A touch screen sits in a cut-out in a robot's back and has no clips of its own. Design what holds it in from behind.

Datum: the face on which the screen's bezel rests, depth counted inward. The cut-out is 192 mm wide and 138 high, in formed ABS whose inner face lies about 2.75 mm deep and varies by a few tenths. The flat around the cut-out ends 104 mm to each side of the middle. The screen's body is 191 mm wide and 28 mm deep. Its back has two M4 threads, 75 mm apart, level and central.

The screen weighs 0.55 kg. It must not rattle or work loose when the robot crosses door strips at 5 g, which is 27 N. The plastic creeps a little with time. Dry, indoors. 100 a year; it should come off with one key.

Creep and an uneven wall call for a spring, so the clamp is a bridge that bends when it is tightened. It is a 30 mm strip of 2 mm 5052-H32 aluminium, laser cut and bent twice.

Its legs stand 99 mm from the middle. They clear the screen's body by 2.5 mm and land on the flat just outside the cut-out. The legs are long enough to leave the bridge 1.5 mm off the screen's back. Two M4 screws through 4.5 mm holes then draw the middle home.

From screw to leg is 61.5 mm. Bending that length by 1.5 mm takes 3 x 70,000 x 20 x 1.5 / 61.5³ = 27 N at each leg. The two legs give 54 N, twice the 27 N jolt. A few tenths in the wall change the force by about a fifth.

Through the screw holes the stress is 27 x 61.5 / 17 = 98 MPa, about half of what the sheet yields at, so the bridge keeps its spring.

CAD program (CadQuery, mm):

```python
"""Screen clamp. z = 0 is the face on which the bezel rests, and depth runs toward -z."""

import cadquery as cq

CLEAR = {3: 3.4, 4: 4.5, 5: 5.5, 6: 6.6, 8: 9}  # clearance holes
FLAT_STRAY = 0.15
TORSO_WALL = 2.6
SCREEN_CUT = (192, 138)
SCREEN_DEPTH = 28

CLAMP_T, CLAMP_W, CLAMP_HOLES, CLAMP_DRAW = 2, 30, 75, 1.5  # a spring bridge: its screws pull its middle home, and its long ends press each leg with 27 N; drawn before they do
CLAMP_X, CLAMP_DEPTH = SCREEN_CUT[0] / 2 + 3, SCREEN_DEPTH + CLAMP_DRAW
PAD_WALL = TORSO_WALL + FLAT_STRAY

# the space between the legs, with an inner bend radius of one thickness
inside = (
    cq.Workplane("XY", origin=(0, 0, -CLAMP_DEPTH))
    .box(2 * CLAMP_X - CLAMP_T, CLAMP_W, CLAMP_DEPTH - PAD_WALL, centered=(True, True, False))
    .edges("|Y and <Z")
    .fillet(CLAMP_T)
)

clamp = (
    cq.Workplane("XY", origin=(0, 0, -CLAMP_DEPTH - CLAMP_T))
    .box(2 * CLAMP_X + CLAMP_T, CLAMP_W, CLAMP_DEPTH + CLAMP_T - PAD_WALL, centered=(True, True, False))
    .edges("|Y and <Z")
    .fillet(2 * CLAMP_T)
    .cut(inside)
    .faces("<Z")
    .workplane(origin=(0, 0, 0))
    .rarray(CLAMP_HOLES, 1, 2, 1)
    .hole(CLEAR[4])
)

result = clamp
```
